Design the turning axle of a quarter-turn latch that holds a plug-in drawer in its cabinet. A fitter turns it from the front with a screwdriver.

All distances run rearward from the front tab's front face:
- Front tab: 2 mm sheet, hole 8.3 mm.
- Coil spring: bore 8.4 mm, between the tab and the pawl.
- Pawl: 25 to 28 mm, with a 6.2 mm hole that has two flats 5.2 mm apart. It must turn with the axle and be clamped by an M5 washer, 1 mm thick, and an M5 lock nut, 6.2 mm high.
- Rear tab: 37.5 to 39.5 mm, hole 4.1 mm.

If someone pulls the drawer with the latch shut, the pawl takes 280 N rearward, 21 mm from the axis. Yearly need: 4,000.

The off-centre pull tries to tip the axle, so both tabs must hold it. Between them, 37.5 mm apart, each takes 280 x 21 / 37.5 = 157 N sideways. An 8 mm shank fills the front hole, and a 3.8 mm pilot beyond the thread runs through the rear one.

At 25 mm the shank steps down to a 6 mm spigot, which gives the pawl a full ring to seat on. Two flats 5 mm apart key it. The spigot is 2.7 mm long, 0.3 mm less than the pawl's thickness, so the nut clamps the pawl and not the spigot. The M5 thread ends at 36.7 mm, 1.5 mm past the nut.

The 12 mm head cannot pass the front hole and carries the pull. Free-cutting steel suits the turning; slot and flats are milled, then the piece is zinc plated.

The model, in CadQuery:

```python
"""Latch screw. A quarter-turn stud: slotted head, plain shank, spigot with two flats for the pawl, M5 thread, pilot. Origin: under the head."""

import cadquery as cq

M4 = 4
M5 = 5
M6 = 6
PAN_HEADS = {M4: (8, 2.4, 1.2), M5: (9.5, 3, 1.2), M6: (12, 3.6, 1.6)}  # ISO 1580: across, high, slot
THREAD_RELIEF, THREAD_ROOT = 1.5, 3.8
LEAD_IN = 0.5
LATCH_SHANK, LATCH_SPIGOT = 8, 6  # the step between them is the pawl's seat, a full ring
LATCH_PILOT = (THREAD_ROOT, 5)
PAWL_BACK = 25
LATCH_FLATS = 5
LATCH_FLATS_L = 2.7
LATCH_THREAD_L = 9

LATCH_THREAD = (-PAWL_BACK - LATCH_FLATS_L, -PAWL_BACK - LATCH_FLATS_L - LATCH_THREAD_L)

across, high, slot = PAN_HEADS[M6]
shoulder, tip = LATCH_THREAD
end = tip - LATCH_PILOT[1]

screw = (
    cq.Workplane("XZ")
    .moveTo(0, end)
    # pilot
    .lineTo(LATCH_PILOT[0] / 2 - LEAD_IN, end)
    .lineTo(LATCH_PILOT[0] / 2, end + LEAD_IN)
    .lineTo(LATCH_PILOT[0] / 2, tip)
    # thread and its relief
    .lineTo(M5 / 2 - LEAD_IN, tip)
    .lineTo(M5 / 2, tip + LEAD_IN)
    .lineTo(M5 / 2, shoulder - THREAD_RELIEF)
    .lineTo(THREAD_ROOT / 2, shoulder - THREAD_RELIEF)
    .lineTo(THREAD_ROOT / 2, shoulder)
    # spigot and shank
    .lineTo(LATCH_SPIGOT / 2, shoulder)
    .lineTo(LATCH_SPIGOT / 2, -PAWL_BACK)
    .lineTo(LATCH_SHANK / 2, -PAWL_BACK)
    .lineTo(LATCH_SHANK / 2, 0)
    # head
    .lineTo(across / 2, 0)
    .lineTo(across / 2, high / 2)
    .tangentArcPoint((-high / 2, high / 2), relative=True)
    .lineTo(0, high)
    .close()
    .revolve(360, (0, 0, 0), (0, 1, 0))
)

# screwdriver slot
screw = screw.cut(cq.Workplane("XY", origin=(0, 0, high)).box(slot, 2 * across, high))

# flats for the pawl
flats = (
    cq.Workplane("XY", origin=(0, 0, shoulder))
    .pushPoints([(0, s * (LATCH_FLATS / 2 + LATCH_SPIGOT) / 2) for s in (-1, 1)])
    .rect(LATCH_SPIGOT, LATCH_SPIGOT - LATCH_FLATS / 2)
    .extrude(LATCH_FLATS_L)
)
result = screw.cut(flats)
```
